Two end walls close a drone's battery cage. Make them one part.

Datum: the wall's middle and its lower edge, in mm. It stands between two rails 210 apart, and may reach up to z = 218. Side walls offer M3 threads at y = ±95, z = 26, 110 and 160. The front wall also hangs on a frame member with M4 threads at y = ±40.5, z = 177 and 207. Guide strips for the battery lie on the inner face and take M3 screws at y = ±40, z = 30 and 158. In the rear wall a spring catch with a knurled shank, made to clinch in an 8 mm hole, sits at (0, 65) and holds the pack down.

The pack weighs 6.1 kg, so 60 N pulls at the catch if the machine tips over. It gets warm at up to 400 A and needs air. Rain and rinse water. 800 a year.

All the threads are in the neighbours, so this wall can stay flat: 1.5 mm 5052-H32, laser-cut, with no bends. It is 209.6 mm wide, which leaves 0.2 mm to each rail, and 218 mm tall.

Rows of slots, 10 mm high and 18.5 mm apart, let air through to the pack and save weight. They stand in four columns, with plain strips left between them where the guides are screwed on. Near the catch, two rows are left out of the inner columns, so that its pull goes into whole sheet.

The catch's 8 mm hole is drilled and reamed in a jig, because the knurled shank needs a true bore to grip. Every wall gets this hole and the four M4 holes, though each is used at one end only; that costs less than keeping two parts.

The model, in CadQuery:

```python
"""Cage end, lying flat: X runs across it (the brief's y), Y up from its lower edge (the brief's z), and Z outward from its inner face."""

import cadquery as cq

SIDES = (-1, 1)  # left, right
CLEAR = {3: 3.4, 4: 4.5, 5: 5.5, 6: 6.4}  # ISO 273 medium, and close for M6
ARM_Z = 336
GAP = 52
CEILING_Z = ARM_Z + GAP / 2
WEB = 8
RAIL_Y = 109
WEB_SCREW_Z = 15
CROSS_L = 2 * RAIL_Y - WEB
TAB_PLAY = 0.2
SHEET = 1.5
CAGE_W = CROSS_L
CAGE_LOW = 144
CAGE_H = CEILING_Z - CAGE_LOW
CAGE_SCREW_IN = 10
CAGE_SCREW_Z = (26, 110, 160)
CAGE_HANG_Y = 40.5
SLOT_FIRST, SLOT_PITCH, SLOT_ROWS, SLOT_H, SLOT_COLUMNS, LOCK_Z = 42, 18.5, 10, 10, ((68, 38), (18, 26)), 65
STRIP_SCREW_Z = (30, 158)
STRIP_AT = (34, 40)
CATCH_HOLE = 8

rows = [SLOT_FIRST + k * SLOT_PITCH for k in range(SLOT_ROWS)]
screws = [
    (s * y, z)
    for s in SIDES
    for y, heights in ((CAGE_W / 2 - CAGE_SCREW_IN, CAGE_SCREW_Z), (STRIP_AT[1], STRIP_SCREW_Z))
    for z in heights
]
hangers = [(s * CAGE_HANG_Y, ARM_Z - CAGE_LOW + z * WEB_SCREW_Z) for s in SIDES for z in SIDES]

piece = (
    cq.Workplane("XY")
    .box(CAGE_W - 2 * TAB_PLAY, CAGE_H, SHEET, centered=(True, False, False))
    .edges("|Z")
    .fillet(2)
    .faces(">Z")
    .workplane(origin=(0, 0, 0))
)
for (y, length), heights in zip(SLOT_COLUMNS, (rows, [z for z in rows if abs(z - LOCK_Z) > SLOT_PITCH])):
    piece = piece.pushPoints([(s * y, z) for s in SIDES for z in heights]).slot2D(length, SLOT_H).cutThruAll()

result = (
    piece.pushPoints(screws)
    .hole(CLEAR[3])
    .pushPoints(hangers)
    .hole(CLEAR[4])
    .pushPoints([(0, LOCK_Z)])
    .hole(CATCH_HOLE)
)
```
